On our scrubber's brush deck, the side wipers need a carrier ahead of the deck, as do two skids that meet bumps first.

Take x from the centreline, y forward from the deck's front wall, z from the floor. The wall is 3 mm steel, 812 wide, and reaches from 40 to 172 high. Each wiper hangs on a 5 mm steel wing whose rear face lies at y 32. Its three M5 holes are at x 366 and z 62, 93 and 124, on both sides. The skids are tapped M4 at x 336.5 and 349.5, z 64, and sit on the carrier's rear side.

A wiper that hits a post pushes its wing rearward with 300 N at x 450. Wings get replaced in the field from the front. It is always wet there. Yearly need: 400.

One bent sheet gives both faces: a flange that is welded to the deck's front wall, and a front plate 32 ahead of it for the wings. I laser-cut it from 3 mm S235, the same sheet as the deck, so it welds easily and is coated with it.

It is 752 wide, which puts its ends 10 outside the wing screws. When a wiper hits a post, the wing levers over that edge: 300 × 74 / 10 = 2.2 kN, or about 740 N for each of three screws. A bare M5 thread in 3 mm sheet would hold that: about 30 mm² in shear at 200 MPa gives 6 kN. But it has under four turns, and is poor for repeated changes. So the six holes are 6.4 mm seats for M5 clinch nuts pressed in from the rear, where the pull seats them harder.

Four plain 4.5 mm holes take the skids' screws from the front. The plate reaches from 145 down to 52 above the floor, 10 below the lowest wing screw.

The model, in CadQuery:

```python
"""Apron. Here y runs rearward from midway between the deck's two brushes: the deck's front wall is at y -173, and the wings' rear faces are at y -205."""

import cadquery as cq

SIDES = (1, -1)
deck_front = -173
deck_t = 3
apron_y = -205
apron_z = 52
apron_top = 145
apron_x = 376
CLEARANCE = {3: 3.4, 4: 4.5, 5: 5.5, 6: 6.6, 8: 9, 10: 11}
CLINCH = {4: (5.4, 7.9, 2), 5: (6.4, 8.7, 2), 6: (8.75, 11, 4)}  # hole, body, height

wing_screws = [(side * 366, z) for side in SIDES for z in (62, 93, 124)]
skid_x = 343
skid_screws = [(side * (skid_x + s * 6.5), 64) for side in SIDES for s in SIDES]

front = cq.Workplane("XZ", origin=(0, apron_y, 0))

part = (
    cq.Workplane("YZ")
    .moveTo(deck_front, apron_top)
    .lineTo(apron_y + 2 * deck_t, apron_top)
    .tangentArcPoint((apron_y, apron_top - 2 * deck_t), relative=False)
    .lineTo(apron_y, apron_z)
    .lineTo(apron_y + deck_t, apron_z)
    .lineTo(apron_y + deck_t, apron_top - 2 * deck_t)
    .tangentArcPoint((apron_y + 2 * deck_t, apron_top - deck_t), relative=False)
    .lineTo(deck_front, apron_top - deck_t)
    .close()
    .extrude(apron_x, both=True)
)
part = part.copyWorkplane(front).pushPoints(wing_screws).hole(CLINCH[5][0], deck_t + 0.5)
part = part.copyWorkplane(front).pushPoints(skid_screws).hole(CLEARANCE[4], deck_t + 0.5)

result = part
```
